Two supports hold a truck's drive unit above its deck, one on each side. The deck's top is our datum, z 0; its inner edge is 17.5 mm inboard of the support's centreline. The drive's mounting plate, 19 mm thick and 260 mm long, has its underside at z 75.3 when new. Two loose shims of 2.66 mm lie under it and are taken out one at a time as the tyre wears.

The plate is held on each side by four M12 × 45 screws from above, at −115, −75, 75 and 115 mm along the support. They must still tighten with both shims out.

The wheel carries the truck, so the plate pulls each support upward, with up to 6.1 kN, and pushes it with 1.3 kN in any horizontal direction. The supports are welded to the deck. 600 a year, dry indoor use.

The height is settled by the neighbours: 75.3 − 2 × 2.66 = 70 mm. A plain 25 × 70 mm flat bar in S235, stood on edge and sawn to 264 mm, meets it without machining the sides.

Strength does not decide the width. A sideways 1.3 kN at the top gives 91 N m over 27 500 mm³, about 3 MPa. The threads do: M12 in 25 mm leaves 6.5 mm of steel on each side.

The threads are 29 mm deep. With both shims in, the screws reach 45 − 19 − 5.3 = 20.6 mm into the bar. With both out they reach 26 mm and still do not bottom. The bar is tapped after welding, so weld distortion does not move the pattern.

The part in CadQuery (millimetres):

```python
"""Drive bearer."""

import math
import cadquery as cq

PITCH = {3: 0.5, 4: 0.7, 5: 0.8, 6: 1.0, 8: 1.25, 10: 1.5, 12: 1.75, 16: 2.0}
BEARER_HALF = 132
BEARER_WIDTH = 25
BEARER_HEIGHT = 70
BEARER_SCREWS = (-115, -75, 75, 115)
BEARER_THREAD = 29


def tan(a):
    return math.tan(math.radians(a))


def blind_threads(spots, d, depth):
    """Tapped blind holes: the thread, three pitches of tap drill under it, and the drill's point."""
    core, floor = (d - PITCH[d]) / 2, depth + 3 * PITCH[d]
    hole = (
        cq.Workplane("XZ")
        .polyline([(0, 0), (d / 2, 0), (d / 2, -depth), (core, -depth), (core, -floor), (0, -floor - core / tan(59))])
        .close()
        .revolve(360, (0, 0, 0), (0, 1, 0))
        .val()
    )
    return cq.Workplane("XY").pushPoints(spots).eachpoint(lambda loc: hole.moved(loc), True)


bar = cq.Workplane("XY").box(2 * BEARER_HALF, BEARER_WIDTH, BEARER_HEIGHT, centered=(True, True, False))
bar = bar.cut(blind_threads([(x, 0, BEARER_HEIGHT) for x in BEARER_SCREWS], 12, BEARER_THREAD))

result = bar
```
